This gear sits on the motor that swings a robot arm about its vertical axis. 300 are needed a year. Zero is the shoulder of the motor shaft, and distances run toward the shaft's end.

- Shaft: 24 mm, ends at 40 mm, with an M8 thread in its end. The screw there has a washer 28 mm across and 3 mm thick. Its key is 8 × 7 × 32 mm, sunk 4 mm and centred at 20 mm.
- Driven wheel: module 2, 96 teeth, 20° pressure angle, no profile shift, hardened. Its teeth lie from 22 to 40 mm, 123 mm from the motor's axis.
- Torque: 9 N m steady, about 23 N m at peak, reversing. Speed up to 4,500 rpm, in oil.
- Motor and gear go in together through a round well of 70 mm.
- The gear must not creep along the shaft.

Centre distance and module settle the teeth: 2 × 123 / 2 − 96 = 27. The tip circle is 58 mm, so the gear passes the 70 mm well with 6 mm to spare all round.

At peak the tooth force is 23 / 0.027 = 850 N, which is light for module 2. Wear over millions of reversals decides the material, so the gear is turned and hobbed in 16MnCr5 and case-hardened. Hardening warps it a little, and at 4,500 rpm the teeth run at 12.7 m/s, so the flanks are ground as well as the bore.

The teeth are 21 mm wide against the wheel's 18, and overlap it on both sides, so small errors in height cost no contact. A 40 mm hub fills the 20 mm up to the shaft's shoulder. It leaves 4.7 mm of steel over the keyway.

The whole gear is 41 mm long, 1 mm more than the shaft. The 28 mm washer under the M8 screw therefore bears on the gear and clamps it against the shoulder.

The part in FreeCAD (millimetres):

```python
"""Swing pinion. Z = 0 is its toothed end, 41 mm from the shaft's shoulder, and Z runs toward the shoulder."""

import math

import FreeCAD as App
import Part
from FreeCAD import Vector

MODULE, TEETH = 2, 27
BACKLASH, PRESSURE_ANGLE = 0.02, 20  # each tooth is thinned by so many modules
WIDTH, BORE, HUB, LENGTH = 21, 24, 40, 41
LARGE_KEY = (8, 7, 32, 4)
EDGE = 0.3


def polar(radius, angle, z=0):
    return Vector(radius * math.cos(math.radians(angle)), radius * math.sin(math.radians(angle)), z)


def tip(module, teeth):
    return module * (teeth / 2 + 1)


def flank(module, teeth):
    """Points (radius, half the tooth's angle) up an involute flank, from the root to the tip."""
    pitch, alpha = module * teeth / 2, math.radians(PRESSURE_ANGLE)
    base, root, top = pitch * math.cos(alpha), pitch - 1.25 * module, pitch + module
    half = (math.pi / 2 - BACKLASH) / teeth + math.tan(alpha) - alpha
    radii = [root, base, (base + top) / 2, top]
    rolls = [math.acos(min(base / r, 1)) for r in radii]
    return [(r, math.degrees(half - math.tan(roll) + roll)) for r, roll in zip(radii, rolls)]


def make_teeth(module, teeth, bottom, top):
    """A prism of spur teeth about Z, one of them on +X."""
    points, edges, step = flank(module, teeth), [], 360 / teeth
    for k in range(teeth):
        up = [polar(r, k * step - a, bottom) for r, a in points]
        down = [polar(r, k * step + a, bottom) for r, a in points]
        following = polar(points[0][0], (k + 1) * step - points[0][1], bottom)
        edges += [
            Part.LineSegment(up[0], up[1]).toShape(),
            Part.Arc(up[1], up[2], up[3]).toShape(),
            Part.LineSegment(up[3], down[3]).toShape(),
            Part.Arc(down[3], down[2], down[1]).toShape(),
            Part.LineSegment(down[1], down[0]).toShape(),
            Part.LineSegment(down[0], following).toShape(),
        ]
    return Part.Face(Part.Wire(edges)).extrude(Vector(0, 0, top - bottom))


def keyway_top(key, shaft):
    return shaft / 2 - key[3] + key[1] + 0.3


def make_blank():
    """The turned blank. Its rim stands proud of the teeth, and its end cones chamfer their tips."""
    r, bore, hub = tip(MODULE, TEETH), BORE / 2, HUB / 2
    proud = 1
    profile = [
        (bore + EDGE, 0),
        (r - EDGE, 0),
        (r - EDGE + proud, proud),
        (r - EDGE + proud, WIDTH - proud),
        (r - EDGE, WIDTH),
        (hub, WIDTH),
        (hub, LENGTH - EDGE),
        (hub - EDGE, LENGTH),
        (bore + EDGE, LENGTH),
        (bore, LENGTH - EDGE),
        (bore, EDGE),
    ]
    points = [Vector(x, 0, z) for x, z in profile]
    section = Part.Face(Part.makePolygon(points + points[:1]))
    blank = section.revolve(Vector(0, 0, 0), Vector(0, 0, 1), 360)
    # Half a tooth's step puts the seam in a tooth gap and in the keyway
    return blank.rotated(Vector(0, 0, 0), Vector(0, 0, 1), 180 / TEETH)


def make_swing_pinion():
    gear = make_blank().common(make_teeth(MODULE, TEETH, -1, LENGTH + 1))
    keyway = Part.makeBox(keyway_top(LARGE_KEY, BORE), LARGE_KEY[0], LENGTH + 2, Vector(0, -LARGE_KEY[0] / 2, -1))
    return gear.cut(keyway)


result = make_swing_pinion()
Part.show(result)
```
